Two posts at the tail of a small quadcopter hold its body plates apart and also carry the antenna brackets.

Requirements:
- The plates are 35 mm apart, face to face.
- An M3 screw enters each end on the axis. The lower one reaches 6.75 mm into the post, the upper one 6 mm.
- Two soft plastic collars are pushed on from above, one over the other, and fill the whole length: 14 mm, then 21 mm. The ribs in their bores lie on a 5.92 mm circle and should be squeezed by 0.08 mm.
- The collars must stay square to the post when the antennas shake in a 10 g landing.
- Used outdoors in dry weather.
- Every gram counts against payload.
- 8,000 a year.

The collars grip along nearly all of the 35 mm, so the post is a plain 6 mm cylinder from end to end. A waist would save a little mass, but leave the ribs there with nothing to bear on.

It is turned from 6061-T6 bar and anodised. At about 860 mm³ it weighs 2.3 g; in steel it would be 6.7 g.

Each end has a blind M3 hole, threaded 8 mm deep, which takes the longer screw's 6.75 mm with thread to spare. The holes are drilled to 10.5 mm so that the tap has room to run out, and 14 mm of solid bar remains between them. The wall round the thread is 1.5 mm.

A 0.3 mm chamfer at each end leads the collars on without shaving their ribs.

The model, in CadQuery:

```python
"""Tail standoff."""

import cadquery as cq

STANDOFF_L, STANDOFF_D = 35, 6
STANDOFF_THREAD, STANDOFF_DRILL = 8, 10.5
M3 = 3
LEAD_IN = 0.3


def tapped(depth, drilled):
    """The half section of a blind M3 hole from z = 0, from its drill's point out to its mouth."""
    core = (M3 - 0.5) / 2
    return [(0, drilled), (core, drilled - 0.6 * core), (core, depth), (M3 / 2, depth), (M3 / 2, 0)]


outside = [(STANDOFF_D / 2 - LEAD_IN, 0), (STANDOFF_D / 2, LEAD_IN)]

half = tapped(STANDOFF_THREAD, STANDOFF_DRILL) + outside
result = (
    cq.Workplane("XZ")
    .polyline(half + [(r, STANDOFF_L - z) for r, z in half[::-1]])
    .close()
    .revolve(360, (0, 0), (0, 1))
)
```
